Two jobs for one piece: close the underside of a keystone jack's circuit board, and hold the panel's lower edge until a finger releases it with 20 N at most.

Origin: jack's face, mid-plane, rails' underside (x back, z up).
- Panel: lower edge z -0.3, or 0 when the jack sinks; wall 1.5-2.0 thick from x 8.1. The jack's ears start at x 10.3.
- Housing: nose underside z 3 ahead of x 12.8. Behind it, walls 13.4-13.7 apart and rails with tops at z 3.04 falling to 2.9 at x 28.4. The gap between rails is 9.8 at x 12.8, 11.6 at the rear.
- Board: underside z 4.6, ends x 27.3. Posts of 1.8 reach 1.5 below it at x 20.8, y ±4.7. Solder tails reach 0.4 below at x 15.5, 18.3, 23.3, 26.1, y ±5.3.
- A tongue 6.6 wide leaves rearward, z 4.7-7.1.
- Terminal block, on the board: ends x 27.35 below z 7.1, and overhangs to x 28.4 from there up.

The jack must lie flat on a bench while wires are punched at 130 N. V-0; 2,000,000 yearly.

The latch decides the material. It must bend 1.6 at the hook when the jack has sunk, so its root sits near the rear wall: 17.7 from root to hook, 9.2 wide, 1.7 thick. A finger on the rib then needs 3 x 2,400 x 3.77 x 1.1 / 13.5³ = 12 N, and the root sees 12 x 13.5 / 4.43 = 37 MPa. PC-ABS V0 bears that with margin.

- The hook stands 1.0 below its seat, and a sloping lead-in runs up over the panel's edge.
- The finger rib is low enough to sink level with the rails on a bench.
- The floor lies on the rails and carries the board. Pockets 1.5 across and 0.6 deep clear the solder tails.
- Holes of 1.74 grip the posts.
- The rear wall is 1.0 thick and notched for the tongue.

The piece is injection moulded. The gap above the latch widens forward, so one slide from the front can leave it.

CAD program (CadQuery, mm):

```python
"""Base."""

from math import radians, tan
import cadquery as cq

DRAFT = 0.5
PLAY = 0.1
LAND = 0.4
SLOPE = tan(radians(DRAFT))
CATCH_X, PANEL = 8.1, 2.2  # keystone: room for a panel wall of up to 2 between the catches and the ears
EAR_X = CATCH_X + PANEL
FLANGE_X = 12.8
REAR = 28.4
WALL = 0.9
ROOT_R = 0.8
RAIL_Y = 5.8
RAIL_Z = 2.9
BOARD_Z = 4.6
REAR_T, APRON_Z = 1, 1.8  # rear wall
INNER_REAR = REAR - REAR_T
INNER_W = 13.3
RELIEF = 0.6
POST_D = 1.8
POST_Y = 4.7
TIGHT = 0.06
LATCH_W, HOOK_Z = 9.2, -1.6
LATCH_Z = -0.6  # keystone: the latch springs against an opening 19.3 high
LATCH_TIP, LATCH_TIP_Z, LATCH_KNEE = 5, 1, 6.2  # the lead-in starts above the edge of the panel as it swings in
LATCH_ROOT = 25.8
HEEL = 1.8
LATCH_T = 1.7
WAIST_Z = -0.5
RIB_L, RIB_Z = 2, -1.1  # finger rib; it sinks flush with the rails on a bench
DECK_Z = 7.1
ROW_IN = 3.1
ROW_OUT = 7.5
ROW_X, ROW_Y, PAIR_PITCH, SLOT_PITCH = 20.8, (ROW_IN + ROW_OUT) / 2, 7.8, 2.8
TONGUE_W = 6.6
ROOT_EDGE = 1
ROOT_T = 2.4
FORK_HOLE = 0.85
PAIR_XS = [ROW_X - PAIR_PITCH / 2, ROW_X + PAIR_PITCH / 2]
SLOT_XS = [x + way * SLOT_PITCH / 2 for x in PAIR_XS for way in (-1, 1)]
ROW_PINS = {-1: (1, 2, 5, 4), 1: (7, 8, 6, 3)}  # from the nose backward
FORK_AT = {pin: (x, side * ROW_Y) for side, pins in ROW_PINS.items() for pin, x in zip(pins, SLOT_XS)}
POST_AT = [(ROW_X, side * POST_Y) for side in (-1, 1)]


def belly(start, length, width, top, edge, thick):
    """The tongue's section: flat above, an arc below."""
    return (
        cq.Workplane("YZ", origin=(start, 0, 0))
        .moveTo(-width / 2, top - edge)
        .lineTo(-width / 2, top)
        .lineTo(width / 2, top)
        .lineTo(width / 2, top - edge)
        .threePointArc((0, top - thick), (-width / 2, top - edge))
        .close()
        .extrude(length)
        .edges("|X").edges("<Z")
        .fillet(LAND)
    )


front, lean = FLANGE_X + PLAY, (DECK_Z - BOARD_Z) * SLOPE

# Floor and rear wall; the underside follows the rails
base = (
    cq.Workplane("XZ", origin=(0, INNER_W / 2, 0))
    .polyline([
        (front, RAIL_Z + (REAR - front) * SLOPE), (REAR, RAIL_Z), (REAR, BOARD_Z), (REAR - lean, DECK_Z - PLAY),
        (INNER_REAR + lean, DECK_Z - PLAY), (INNER_REAR, BOARD_Z), (front, BOARD_Z),
    ])
    .close()
    .extrude(INNER_W)
)
drafted = (
    cq.Workplane("XY", origin=((REAR + WALL) / 2, 0, RAIL_Z))
    .rect(REAR + WALL, INNER_W)
    .extrude(DECK_Z, taper=DRAFT)
)
base = base.intersect(drafted)
base = base.cut(belly(INNER_REAR, REAR_T, TONGUE_W + 3 * PLAY, DECK_Z, ROOT_EDGE + PLAY, ROOT_T + PLAY))

# The rear wall reaches down between the rails
apron = cq.Workplane("XY", origin=(LATCH_ROOT + HEEL, 0, APRON_Z)).box(
    REAR - LATCH_ROOT - HEEL, 2 * (RAIL_Y - 2 * PLAY), RAIL_Z + PLAY - APRON_Z, centered=(False, True, False)
)
base = base.union(apron)

# Pockets for the solder joints, holes for the posts
board = cq.Workplane("XY", origin=(0, 0, BOARD_Z))
base = base.copyWorkplane(board).pushPoints(list(FORK_AT.values())).hole(2 * (FORK_HOLE - PLAY), RELIEF)
base = base.copyWorkplane(board).pushPoints(POST_AT).hole(POST_D - TIGHT)

# Panel latch: lead-in, hook, seat, finger rib and heel
latch = (
    cq.Workplane("XZ", origin=(0, LATCH_W / 2, 0))
    .polyline([
        (LATCH_TIP, LATCH_TIP_Z), (LATCH_TIP, LATCH_TIP_Z - 2 * PLAY), (LATCH_KNEE, LATCH_Z), (CATCH_X - LAND, HOOK_Z),
        (CATCH_X, HOOK_Z), (CATCH_X, LATCH_Z), (EAR_X, LATCH_Z), (EAR_X, RIB_Z), (EAR_X + RIB_L, RIB_Z),
        (EAR_X + RIB_L, WAIST_Z), (LATCH_ROOT, 0), (LATCH_ROOT + HEEL, 0), (LATCH_ROOT + HEEL, RAIL_Z + PLAY),
        (LATCH_ROOT, RAIL_Z + PLAY), (LATCH_ROOT, LATCH_T),
    ])
    .close()
    .extrude(LATCH_W)
)
latch = latch.edges("|Y").edges(cq.selectors.NearestToPointSelector((LATCH_ROOT + HEEL, 0, 0))).fillet(LATCH_T - PLAY)
latch = latch.edges("|Y").edges(cq.selectors.NearestToPointSelector((LATCH_ROOT, 0, LATCH_T))).fillet(ROOT_R)

result = base.union(latch)
```
